On top of a floor robot a laser scanner spins, and it needs a cover that furniture can strike without touching it.

Heights are from the floor, other sizes from the scanner's axis.

- Scanner head: 47 mm across, top at 92. Its beams occupy heights 78.5 to 87.5 and must see out all round, as far as possible.
- Deck top at 74, with four holes at (±20.5, ±20.5). Screws of 2.9 mm come up through them and stand 8.8 mm above the deck.
- A raised ring on the deck, 80 mm across outside, reaches 76.3.
- The robot must pass under 110 mm.
- If it wedges itself under a sofa, the tyres can push with 27 N, which acts sideways on the cover.
- Indoors, dust and wiping. 100,000 a year.

The beams need an open band, so the cover is a disc on four posts. The disc is 67 mm across and 2.2 mm thick. Its underside clears the head by 1.8 mm, and its top is at 96 mm. A short skirt stiffens the edge and ends at 89.5 mm, 2 mm above the beams.

The posts are 6.4 mm thick at the disc and clear the spinning head by 2.3 mm. Each hides about 12 degrees of view, the price of a cover that stands firm; the robot sees these sectors when it turns.

Pushed with 27 N, each post takes 6.75 N. Held at both ends over 19.8 mm, it sees 6.75 × 9.9 = 67 N mm, about 3 MPa at its hollow foot. ABS is ample, injection moulded with a straight pull. The pilot holes are 10.4 mm deep for 8.8 mm of screw, so no screw shows on top.

The part in CadQuery (millimetres):

```python
"""Turret cap."""

import math
import cadquery as cq

DRAFT = 0.6
WALL = 2.2
CASE_COVE = 1
PILOT = 2.35
BOSS_D = 6.4
DEEP_PILOT = 10.4  # takes the 8.8 mm of screw that stands above the deck
HEIGHT = 96
DECK_TOP = 74
TURRET_D = 67
TURRET_POST = 20.5


def rounds(d0, d1, length):
    """Round pads or pockets on the turret posts, from the deck up."""
    return (
        cq.Workplane("XY", origin=(0, 0, DECK_TOP))
        .rarray(2 * TURRET_POST, 2 * TURRET_POST, 2, 2)
        .eachpoint(cq.Solid.makeCone(d0 / 2, d1 / 2, length), True)
    )


radius = TURRET_D / 2
cove = (radius - 2, HEIGHT - WALL)
rim = (radius, HEIGHT - 6.5)
crown = (radius - 0.1, HEIGHT)

profile = (
    cq.Sketch()
    .polygon([(0, HEIGHT - WALL), cove, (radius - 1.9, HEIGHT - 6.5), rim, crown, (0, HEIGHT), (0, HEIGHT - WALL)])
    .vertices(cq.selectors.NearestToPointSelector((*cove, 0)))
    .fillet(CASE_COVE)
    .reset()
    .vertices(cq.selectors.NearestToPointSelector((*rim, 0)))
    .fillet(0.6)
    .reset()
    .vertices(cq.selectors.NearestToPointSelector((*crown, 0)))
    .fillet(1.4)
    .reset()
)
cap = cq.Workplane("XZ").placeSketch(profile).revolve(360, (0, 0, 0), (0, 1, 0))

groove = (
    cq.Workplane("XZ")
    .polyline([(27.2, HEIGHT), (27.8, HEIGHT - 0.5), (28.4, HEIGHT)])
    .close()
    .revolve(360, (0, 0, 0), (0, 1, 0))
)
cap = cap.cut(groove)

# screw bosses that open at their tip
slope = 2 * math.tan(math.radians(DRAFT))
boss_length = HEIGHT - WALL - DECK_TOP
cap = cap.union(rounds(BOSS_D - boss_length * slope, BOSS_D, boss_length))
cap = cap.cut(rounds(PILOT, PILOT - DEEP_PILOT * slope, DEEP_PILOT))

result = cap
```
